- Closes the opening under the base of a bench-mounted robot arm, so that wires stay in and fingers stay out. It comes off when the belt or circuit board inside needs work.
- The base has a recess for it, 166 x 122 mm with 16 mm corners, 4 mm deep from the bench surface.
- The ledge at the bottom of that recess surrounds an opening of 144 x 101 mm. A motor inside ends 1 mm above the ledge.
- Six M3 threads, 5 mm deep, are in the ledge. From the recess centre they lie at x = -62, 0 and 62, y = ±56.
- Nothing may stand below the bench surface plane, or the base will rock.
- It carries no load beyond the weight of a few loose wires.
- Dry indoor air. 800 a year.

The 4 mm recess decides the thickness. The cover and its screw heads must both disappear into it. A 2 mm plate with M3 button heads, 1.65 mm high, takes 3.65 mm and leaves 0.35 mm above the bench. A 3 mm plate would put the heads on the bench.

With no real load, 2 mm of DC01 steel is ample over a 101 mm opening. It is laser-cut flat, with no bends and no tooling, and painted against rust.

The outline is 165 x 121 mm, which leaves 0.5 mm all round for paint and for the casting's tolerance. The corners keep the recess's 16 mm radius. Six 3.4 mm holes match the threads, and each leaves 2.8 mm of steel to the nearest long edge.

CAD program (CadQuery, mm):

```python
"""Bottom cover."""

import cadquery as cq

CLEAR = {2.5: 2.9, 3: 3.4, 4: 4.5, 5: 5.5, 8: 9}


def grid(xs, ys):
    return tuple((x, y) for x in xs for y in ys)


def moved(points, x, y):
    return tuple((a + x, b + y) for a, b in points)


HATCH = (166, 122, 16)
HATCH_X = 26
HATCH_T = 2
HATCH_HOLES = grid((-36, 26, 88), (-56, 56))

result = (
    cq.Workplane("XY")
    .box(HATCH[0] - 1, HATCH[1] - 1, HATCH_T, centered=(True, True, False))
    .edges("|Z")
    .fillet(HATCH[2])
    .cut(
        cq.Workplane("XY")
        .pushPoints(moved(HATCH_HOLES, -HATCH_X, 0))
        .circle(CLEAR[3] / 2)
        .extrude(HATCH_T)
    )
)
```
